Two planetary stages in a joint actuator run inside one fixed internal gear. Please design that gear; we build 2,000 actuators a year.

Measure from its front end. Output planets mesh from 0.3 to 8.8, input planets from 14.3 to 17.9. All have 40 teeth, module 0.4, 20 degrees, shift −0.4, with their pins on a 24 mm circle; the stages need 100 teeth here. Peak tooth load is 500 N in the output stage, and the total torque on this gear is 35 Nm.

The front plate has a 43 mm bore down to 2.0. The housing has a 43 mm bore from 3.5 to 9.5 and a wall at 18.4. Between 2.0 and 3.5 there is a 55 mm space where plate and housing can grip the gear. Six M3 screws on 50 mm, at 30, 90... degrees, and two 3 mm dowels on 49 mm, at 41 and 221, cross that space. It runs greased, and roundness decides how quietly.

Quenching a thin toothed ring would pull it out of round. So it is turned from pre-hardened 42CrMo4 tube, broached, and gets no heat treatment afterwards; the outside pilots are then ground on an arbor in the teeth, which makes them true to the mesh.

The ring is 18.1 mm long, enough for both stages in one pass of the broach. Its wall outside the tooth roots is 1.15 mm, and the two 43 mm bores support it round the heavily loaded output stage.

A collar of 54.6 × 1.5 mm fills the space between plate and housing and is clamped there. If the dowels took all the torque, each would carry 35 / 0.0245 / 2 = 714 N, or 159 MPa on the collar's 1.5 × 3 mm of bearing area, which this steel takes. The screws pass through notches open to the rim, and six scallops between them take weight off the collar.

The model, in FreeCAD:

```python
"""Ring gear. Cut to size from pre-hardened steel and never quenched, so it stays round. The case screws pass through open notches."""

import math
import FreeCAD as App
import Part
from FreeCAD import Vector

SLIP = 0.04  # play of a pilot, off the shaft
EDGE, LEAD = 0.2, 0.3  # broken edge, lead-in chamfer
CLEAR = {1.6: 1.8, 2: 2.2, 3: 3.4}
PLATE_T = 11.5
FIXED_PCD = 50
CASE_M = 3
CASE_ANGLE = 30
SPIGOT_L = 1.5
DOWEL_D = 3
DOWEL_PCD = 49
DOWEL_ANGLE = 41
MAIN_W = 5
MAIN_Z = 3.5
CLAMP_T = 2.3
CLAMP_Z = MAIN_Z + MAIN_W
CLAMP_END_Z = CLAMP_Z + CLAMP_T
GEARS_Z = CLAMP_END_Z + 0.2
MODULE, PRESSURE_ANGLE, SHIFT = 0.4, 20, 0.4  # the shift thickens the suns' teeth and the wall round their bore
RING_TEETH = 100
BACKLASH = 0.02
RING_ADDENDUM = 0.8
WASHER_T = 0.2
END_PLAY, SUN_PLAY = 0.1, 0.2  # beside an output planet, and between the suns: the first stage floats by their sum, so nothing is matched
SIDE = WASHER_T + END_PLAY
GAP = 0.3  # between pieces that turn past each other
OUT_PLANET_W = 8.5
OUT_PLANET_Z = GEARS_Z + SIDE
CAGE_PLATE_Z, CAGE_PLATE_T = OUT_PLANET_Z + OUT_PLANET_W + SIDE, 2
CAGE_END_Z = CAGE_PLATE_Z + CAGE_PLATE_T
SPIDER_Z = CAGE_END_Z + GAP
SPIDER_T = 2.5
SPIDER_END_Z = SPIDER_Z + SPIDER_T
IN_PLANET_W = 3.6
PIN_COLLAR_Z = SPIDER_END_Z + WASHER_T
IN_PLANET_Z = PIN_COLLAR_Z + SUN_PLAY
RING_D, RING_END_Z = 43, IN_PLANET_Z + IN_PLANET_W + SUN_PLAY
COLLAR_D, COLLAR_T, COLLAR_Z = 54.6, 1.5, PLATE_T + SPIGOT_L
SCALLOP_D, SCALLOP_PCD = 14, 58.4


def polar(r, angle):
    return Vector(r * math.cos(math.radians(angle)), r * math.sin(math.radians(angle)), 0)


def circle_of(pcd, count, angle=0):
    return [polar(pcd / 2, angle + k * 360 / count) for k in range(count)]


def contour(origin, *steps):
    """A turned contour as (radius, z) from the piece's front face, the station origin.
    A step is (diameter, from station, to station, chamfer at its front, chamfer at its rear); a bore's chamfers are negative."""
    points = []
    for d, start, end, front, rear in steps:
        a, b = start - origin, end - origin
        points += [(d / 2 - front, a), (d / 2, a + abs(front))] if front else [(d / 2, a)]
        points += [(d / 2, b - abs(rear)), (d / 2 - rear, b)] if rear else [(d / 2, b)]
    return [(round(r, 4), round(z, 4)) for r, z in points]


def section(outside):
    """The half section between a contour and the axis, ready to revolve."""
    points = outside + [(0, outside[-1][1]), (0, outside[0][1])]
    return Part.Face(Part.makePolygon([Vector(r, 0, z) for r, z in points + points[:1]]))


def tooth(teeth, shift, thinning, root_r, tip_r):
    """One involute flank from root to tip as (radius, half the tooth's angle)."""
    alpha = math.radians(PRESSURE_ANGLE)
    base_r = MODULE * teeth / 2 * math.cos(alpha)
    half = (MODULE * (math.pi / 2 + 2 * shift * math.tan(alpha)) - thinning) / (MODULE * teeth) + math.tan(alpha) - alpha
    radii = [root_r, root_r + 0.4 * (tip_r - root_r), tip_r]
    rolls = [math.acos(base_r / r) for r in radii]
    return [(r, math.degrees(half - math.tan(a) + a)) for r, a in zip(radii, rolls)]


def gear_face(teeth, flank):
    """A spur gear's outline with a tooth on +x."""
    edges, step = [], 360 / teeth
    for k in range(teeth):
        rise = [polar(r, k * step - a) for r, a in flank]
        fall = [polar(r, k * step + a) for r, a in flank[::-1]]
        tip = polar(flank[-1][0], k * step)
        root = polar(flank[0][0], (k + 0.5) * step)
        following = polar(flank[0][0], (k + 1) * step - flank[0][1])
        for points in (rise, (rise[-1], tip, fall[0]), fall, (fall[-1], root, following)):
            edges.append(Part.Arc(*points).toShape())
    return Part.Face(Part.Wire(edges))


RING_FLANK = tooth(RING_TEETH, -SHIFT, -BACKLASH, MODULE * (RING_TEETH / 2 - SHIFT - RING_ADDENDUM), MODULE * (RING_TEETH / 2 - SHIFT + 1.25))
DOWEL_AT = circle_of(DOWEL_PCD, 2, DOWEL_ANGLE)
SCALLOP_AT = circle_of(SCALLOP_PCD, 6)


def rim_pocket(centre_r, width, rim_r):
    """A screw's pocket on +x, open to the rim."""
    half, past = width / 2, 2
    end = math.sqrt(rim_r**2 - half**2) + past
    sides = Part.makePolygon([Vector(centre_r, half, 0), Vector(end, half, 0), Vector(end, -half, 0), Vector(centre_r, -half, 0)])
    arc = Part.Arc(Vector(centre_r, -half, 0), Vector(centre_r - half, 0, 0), Vector(centre_r, half, 0))
    return Part.Face(Part.Wire(sides.Edges + [arc.toShape()]))


LAND_Z = COLLAR_Z + COLLAR_T
RING_OUT = contour(GEARS_Z, (RING_D - SLIP / 2, GEARS_Z, COLLAR_Z, LEAD, 0), (COLLAR_D, COLLAR_Z, LAND_Z, EDGE, EDGE), (RING_D - SLIP / 2, LAND_Z, RING_END_Z, 0, LEAD))
RING_DOWEL_D = DOWEL_D + 0.03
RING_L = RING_END_Z - GEARS_Z

notch = rim_pocket(FIXED_PCD / 2, CLEAR[CASE_M], COLLAR_D / 2).extrude(Vector(0, 0, LAND_Z - GEARS_Z))

ring = section(RING_OUT).revolve(Vector(0, 0, 0), Vector(0, 0, 1), 360)
ring = ring.cut(gear_face(RING_TEETH, RING_FLANK).extrude(Vector(0, 0, RING_L)))
for at in SCALLOP_AT:
    ring = ring.cut(Part.makeCylinder(SCALLOP_D / 2, RING_L, at))
for k in range(6):
    ring = ring.cut(notch.rotated(Vector(0, 0, 0), Vector(0, 0, 1), CASE_ANGLE + k * 60))
for at in DOWEL_AT:
    ring = ring.cut(Part.makeCylinder(RING_DOWEL_D / 2, RING_L, at))

result = ring
Part.show(result)
```
